A gripper's cylinder of 5 cm³ must fill within 0.5 s from a line that carries air at 4 to 8 bar or coolant at 20 to 50 bar, yet its relief valve copes with no more than about 4 l/min at 6.5 bar. This piece limits the flow. It sits in an M8 thread that runs 12 mm down from the shank's tip, must leave the top 2.5 mm free for a strainer with 0.2 mm gaps, and feeds a cylinder with a constant 0.6 mm bleed that may take only little of the pressure on air; it is fitted with hand tools, and 400 are needed a year.

The hole has to suit both ends of the supply. At 1.1 mm across it has 0.95 mm². With 43.5 bar across it, coolant runs at about 93 m/s, and with a flow factor of 0.7 that is 62 cm³/s or 3.7 l/min, which the valve can spill. At 20 bar the cylinder still fills in under 0.2 s.

On air, the hole has 3.4 times the bleed's area, so most of the pressure stays in the cylinder. It is also over five times the strainer's gap.

Brass turns cleanly and does not rust in coolant. The piece is a plain M8 plug 8 mm long, which ends within the thread. A 3 mm bore from the top shortens the fine hole to about 2 mm, which is easy to drill. A slot 1.5 mm wide takes a screwdriver.

The model, in build123d:

```python
"""Restrictor. Heights count from its slotted top, which sits 2.5 mm below the shank's tip; the piece reaches down from there."""

from math import radians, tan
from typing import NamedTuple
from build123d import *

class Bore(NamedTuple):
    """A drilled hole: its full-diameter depth, its thread, and the diameter of the chamfer at its mouth."""
    d: float
    depth: float
    tap: float = 0
    tap_depth: float = 0
    mouth: float = 0
    flat: bool = False


THREAD_LEAD = 0.7
DRILL_POINT = 118
FEED_BORE = Bore(6.8, 53, 8, 12)
RESTRICTOR_L = 8
ORIFICE_D = 1.1
RESTRICTOR_BORE = Bore(3, 5.5)
DRIVER_SLOT_W, DRIVER_SLOT_DEPTH = 1.5, 1.5
DOWN = (0, 0, -1)


def turned(profile, plane=Plane.XY, mode=Mode.ADD):
    """Revolves (radius, height) points about the plane's normal."""
    with BuildSketch(Plane(plane.origin, x_dir=plane.x_dir, z_dir=-plane.y_dir)) as half:
        Polygon(*profile, align=None)
    revolve(half.sketch, Axis(plane.origin, plane.z_dir), mode=mode)


def drill(hole, mouths, along):
    """Cuts the hole at each mouth; a thread is plain, at its major diameter."""
    r, top = hole.d / 2, (hole.tap or hole.d) / 2
    profile = [(0, 0), (hole.mouth / 2, 0), (top, hole.mouth / 2 - top)] if hole.mouth else [(0, 0), (top, 0)]
    if 0 < hole.tap_depth < hole.depth:
        profile += [(top, hole.tap_depth), (r, hole.tap_depth), (r, hole.depth)]
    else:
        profile += [(top, hole.depth)]
    profile += [(0, hole.depth + (0 if hole.flat else r / tan(radians(DRILL_POINT / 2))))]
    for mouth in mouths:
        turned(profile, Plane(mouth, z_dir=along), Mode.SUBTRACT)


with BuildPart() as restrictor:
    with BuildSketch():
        Circle(FEED_BORE.tap / 2)
    extrude(amount=-RESTRICTOR_L)
    chamfer(restrictor.edges().filter_by(GeomType.CIRCLE), THREAD_LEAD)
    drill(RESTRICTOR_BORE, [(0, 0, 0)], DOWN)
    drill(Bore(ORIFICE_D, RESTRICTOR_L), [(0, 0, 0)], DOWN)
    Box(FEED_BORE.tap, DRIVER_SLOT_W, 2 * DRIVER_SLOT_DEPTH, mode=Mode.SUBTRACT)

result = restrictor.part
```
